Liquid enters and leaves a spinning, single-use cell chamber through a standing tube on its axis. This part must lead it from the tube to a groove in the chamber's floor, and roof that groove nearly to the wall.

Origin: the axis on the inner floor. The groove is 3 mm wide and 2 deep, and runs from the axis to x -54.5; its last 3.5 mm must stay open. Low ribs on the floor leave a gap 9 mm wide for the part. The lid is 36 mm up.

The steel tube is 2.5 mm thick and ends at z 3. A rotary seal, 2.5 x 8 x 4, surrounds it from z 7 to 11, and must turn with the chamber.

The chamber is polycarbonate, and the joint with it is permanent and tight. Speed is 2,500 rpm. New machines take 400 a year; each further run needs one more.

To be welded to a polycarbonate floor, the part has to be polycarbonate too. It is a small single-use piece with draft on its boss, so it is moulded.

A flat bar, 8 mm wide and 1.5 thick, covers the 3 mm groove with 2.5 mm of land on each side. It ends at x -51, which leaves the mouth open, and has 0.5 mm to the ribs on either side.

The weld is ultrasonic. A flat underside would have no ridge to melt, and the joint couldn't be relied on to be tight. So a ridge 0.5 mm high with a 60 degree point runs along the middle of both lands and round behind the axis, but not across the groove's mouth. Melted and spread over the 2.5 mm of land, it leaves a film of only about 0.06 mm.

On the axis stands a boss 11 mm high. Its upper 4 mm is an 8 mm pocket for the seal. Below that, a bore of about 5 mm leaves room round the standing tube, whose end is 1 mm above the bore's floor. A 3 mm hole goes on down into the groove.

The bar lies on one side of the axis. It weighs about 0.7 g, centred 25 mm out, and pulls about 1.3 N at full speed. I accept that instead of adding a dummy bar opposite.

The part in FreeCAD (millimetres):

```python
"""Channel cover, drawn with the chamber's inner floor at z 180 instead of 0."""

import FreeCAD as App
import Part
from FreeCAD import Vector

Z = Vector(0, 0, 1)
CHAMBER_FLOOR = 180


def make_channel_cover():
    z = CHAMBER_FLOOR
    cover = Part.makeBox(51, 8, 1.5, Vector(-51, -4, z))
    cover = cover.fuse(Part.makeCone(6.6, 6.4, 11, Z * z))
    cover = cover.cut(Part.makeCone(2.4, 2.5, 5, Z * (z + 2)))
    cover = cover.cut(Part.makeCylinder(4, 4, Z * (z + 7)))
    cover = cover.cut(Part.makeCylinder(3 / 2, 2, Z * z))

    ridge = [(-3.04, z), (-2.46, z), (-2.75, z - 0.5)]  # it melts into the floor, on both sides of the groove and round behind the axis
    points = [Vector(0, y, height) for y, height in ridge]
    profile = Part.Face(Part.makePolygon(points + points[:1]))
    bend = profile.revolve(Vector(0, 0, 0), Z, 180)
    straight = profile.extrude(Vector(-51, 0, 0))
    other_side = straight.mirror(Vector(0, 0, 0), Vector(0, 1, 0))
    return cover.multiFuse([bend, straight, other_side]).removeSplitter()


result = make_channel_cover()
Part.show(result)
```
